Each pole of a 40 A, 600 V circuit breaker closes on a stationary contact, which is the part wanted here. It sits on a flat copper strap 14 mm wide.

Taking the contact's centre as datum, the moving contact lands centrally with a face 7 mm long, along the strap, and 4 mm wide. It presses with 7.4 N. A fibre sheet 1 mm thick lies on the strap round three sides of the contact. Its slot is 8.4 mm wide, starts 4.2 mm behind the centre and is open toward the arc chute. The contact must stand clear above this sheet.

It carries 40 A continuously, makes and breaks 10,000 times, and must not weld. It also meets the arc of a fault of up to 65 kA at 480 V. The surrounding air is dry, at up to 40 °C. We build 300,000 poles a year, so the cost of its material matters.

Only the touching face needs to resist welding, so I make a small silver pad and leave the rest of the path to the copper strap. The front 1.2 mm of the pad is silver with tin oxide. The oxide keeps the faces from welding, and the silver carries the current.

The pad is 8 × 8 mm. It reaches 0.5 mm past the moving contact at each end and 2 mm at each side, so the arm may land slightly off centre. In the 8.4 mm slot it has 0.2 mm of room on each side. At 1.5 mm thick it stands 0.5 mm above the fibre sheet, which the moving contact therefore does not touch.

It is pressed from powder and sintered. The outline is the same through the whole thickness, with corners rounded to 0.8 mm, so a simple punch and die can form it. The flat back gives a full face for silver brazing to the strap. But brazing alloy wets the oxide poorly, and a pad of silver with tin oxide right through could come off the strap. So I make the rear 0.3 mm of the 1.5 mm from fine silver, which the alloy wets well. The two powders are filled into the die one on the other, then pressed and sintered together.

CAD program (CadQuery, mm):

```python
"""Fixed contact."""

import cadquery as cq

CONTACT_T = 1.5  # the rear 0.3, from z = 0, is fine silver for brazing
FIXED_W = 8

result = (
    cq.Workplane("XY")
    .box(FIXED_W, FIXED_W, CONTACT_T, centered=(True, True, False))
    .edges("|Z")
    .fillet(0.8)
)
```
